A robotic mower's edge trimmer swings out by 90° on an upright spindle that is fixed to the mower. This part is the floor of the swinging housing, and turns on the spindle.

Datum: the spindle's axis; y toward the trimmer head, z up from the lawn, in mm.

- Two bearings, 15 × 24 × 5, outer faces at z = 96 and 138.
- Housing: it sits on the floor's top at z = 138, with threads at (±26,80). Inside, it is 70 wide near the spindle and 64 wide beyond y = 35, from y = -35 to 87.
- Swing motor's plate: at z = 156, four screws at x = ±26, y = 40 and 54. Its gear's centre is 40 from the axis, and that distance must hold. That gear is 22 across and drives one of 62 on the spindle; both are 8 thick and run 0.3 above the floor.
- One cable, in a 9 mm grommet, comes up beside the spindle.
- If the head snags in line with the arm, 225 N pulls at z = 50.

Build 3,000 a year.

Floor, bearing boss and motor posts in one piece keep the gear centres true, so this is a die casting in A380. The bearing seats are bored afterwards, two posts reamed and all four tapped.

The boss is 32 mm across and hangs below a 4 mm floor, which sets the bearings' centres 37 mm apart. A snag puts 225 × 85.5/37 = 520 N on the lower one, which it can take.

Posts rise 18 mm above the floor to the motor plate and leave room for the gears between. Hollow dowels in the two outer posts fix the gear distance; the screws pass through them.

The thin spot is the floor between boss and housing screws. The snag bends it by 225 N × 86 mm = 19 N·m. Beside the cable hole some 58 mm of width is left, a section modulus of 154 mm³, so about 125 MPa. Yield is near 160 MPa. It holds with little in hand, and I want it pull-tested.

The boss's root needs a thicker floor. All the bending must enter a boss 33 mm across, and the floor to either side of it helps little. A flat 4 mm floor would have a modulus of 88 mm³ on those 33 mm and a stress of some 220 MPa, past yield. So the floor thickens on its underside, from 4 mm at 30 mm from the axis to 6 mm at the boss. That gives 198 mm³ and 98 MPa, and leaves the floor at 4 mm at the cable hole and the housing screws. A sharp corner under the floor could double the 98 MPa, past yield again, so it has a 2 mm radius all round the boss, which keeps the rise to about a third, or 130 MPa. The posts' feet have 0.8 mm, since the outer two stand only 1 mm from the floor's edge. The pull test must cover the boss's corner too.

CAD program (CadQuery, mm):

```python
"""Swing plate."""

import math
import cadquery as cq

DRAFT = 1
CLEAR = 4.4
SEAT_GRIP = 0.015
SWIVEL_BEARING, SWIVEL_LOW, SWIVEL_DECK = (24, 5), 15, 57
SWIVEL_SEAT = (SWIVEL_BEARING[0] - SEAT_GRIP, SWIVEL_BEARING[1])
BOSS_COVE, POST_COVE = 2, 0.8  # radii under the floor round the boss, and at the posts' feet
# Radius and z; round the boss the floor thickens from 4, at 30 from the axis, to 6
BEARING_BOSS = [(0, SWIVEL_LOW), (16, SWIVEL_LOW), (16.63, SWIVEL_DECK - 6), (33.3, SWIVEL_DECK - 3.5), (0, SWIVEL_DECK - 3.5)]
MOTOR_PLATE_Z = 75
MOTOR_POSTS = [(x, y) for x in (-26, 26) for y in (-54, -40)]
DOWEL_POSTS = MOTOR_POSTS[::2]
DOWEL_D = 6
DOWEL_DEPTH = 3
SMALL_GROMMET_D = 9
TRIMMER_LEAD = (26.5, 27)
TRIMMER_FLOOR = 81
TRIMMER_DECK = TRIMMER_FLOOR + SWIVEL_DECK
HOUSING_SCREWS = [(-26, 80), (26, 80)]
# Round the spindle, with z from its flange, 81 above the lawn, and y away from the trimmer head
TRIMMER_SWIVEL = cq.Plane(origin=(0, 0, TRIMMER_FLOOR), xDir=(-1, 0, 0), normal=(0, 0, 1))


def tan(degrees):
    return math.tan(math.radians(degrees))


def trimmer_plan(inset):
    """The trimmer's plan with rounded corners, moved inward by inset."""
    slip = inset * math.tan(math.atan2(3, 10) / 2)  # along the sides, where they step in
    right = [
        (38 - inset, -38 + inset, 36 - inset),
        (38 - inset, 22 - slip, 10 - inset),
        (35 - inset, 32 - slip, 10 + inset),
        (35 - inset, 90 - inset, 4 - inset),
    ]
    corners = right + [(-x, y, r) for x, y, r in reversed(right)]
    points = [(x, y) for x, y, _ in corners]
    plan = cq.Sketch().polygon(points + points[:1])
    for x, y, r in corners:
        plan = plan.vertices(cq.selectors.NearestToPointSelector((x, y, 0))).fillet(r).reset()
    return plan


def post(x, y, d, z0, z1, draft=DRAFT):
    """A round boss or core, d across at its tip z1 and wider toward its root z0."""
    return cq.Solid.makeCone(d / 2 + (z1 - z0) * tan(draft), d / 2, z1 - z0, cq.Vector(x, y, z0), cq.Vector(0, 0, 1))


# the floor of the housing, with the bearing boss
plate = (
    cq.Workplane(origin=(0, 0, TRIMMER_DECK - 4))
    .placeSketch(trimmer_plan(3.2 + 4 * tan(2)), trimmer_plan(3.2).moved(cq.Location((0, 0, 4))))
    .loft(ruled=True)
)

boss_profile = (
    cq.Sketch()
    .polygon(BEARING_BOSS + BEARING_BOSS[:1])
    .vertices(cq.selectors.NearestToPointSelector((*BEARING_BOSS[2], 0)))
    .fillet(BOSS_COVE)
    .reset()
)
boss = (
    cq.Workplane("XZ")
    .placeSketch(boss_profile)
    .revolve(360, (0, 0, 0), (0, 1, 0))
    .translate((0, 0, TRIMMER_FLOOR))
)
plate = plate.union(boss)

for x, y in MOTOR_POSTS:
    d = 9 if (x, y) in DOWEL_POSTS else 8
    plate = plate.union(cq.Workplane(obj=post(x, y, d, SWIVEL_DECK - 1, MOTOR_PLATE_Z).moved(TRIMMER_SWIVEL.location)))

# the posts' feet
plate = (
    plate.edges("%CIRCLE")
    .filter(lambda e: e.IsClosed() and abs(e.Center().z - TRIMMER_DECK) < 1e-3)
    .fillet(POST_COVE)
)

# the cored bore, the housing's screws and the lead
plate = plate.cut(cq.Workplane(obj=post(0, 0, 20.4, TRIMMER_FLOOR + SWIVEL_LOW - 1, TRIMMER_DECK + 1)))
for x, y in HOUSING_SCREWS:
    plate = plate.cut(cq.Workplane(obj=post(x, y, CLEAR, TRIMMER_DECK - 5, TRIMMER_DECK + 1, 2)))
plate = plate.cut(cq.Workplane(obj=post(*TRIMMER_LEAD, SMALL_GROMMET_D - 0.1, TRIMMER_DECK - 5, TRIMMER_DECK + 1, 2)))

# the bearings' seats
od, width = SWIVEL_SEAT
low_seat = cq.Workplane(TRIMMER_SWIVEL).workplane(offset=SWIVEL_LOW - 1).circle(od / 2).extrude(width + 1)
high_seat = cq.Workplane(TRIMMER_SWIVEL).workplane(offset=SWIVEL_DECK - width).circle(od / 2).extrude(width + 1)
plate = plate.cut(low_seat).cut(high_seat)

# the dowels' holes and the taps in the motor's posts
post_tips = cq.Workplane(TRIMMER_SWIVEL).workplane(offset=MOTOR_PLATE_Z)
result = (
    plate.copyWorkplane(post_tips)
    .pushPoints(DOWEL_POSTS)
    .hole(DOWEL_D, DOWEL_DEPTH + 0.6)
    .copyWorkplane(post_tips)
    .pushPoints(MOTOR_POSTS)
    .hole(4, 12)
)
```
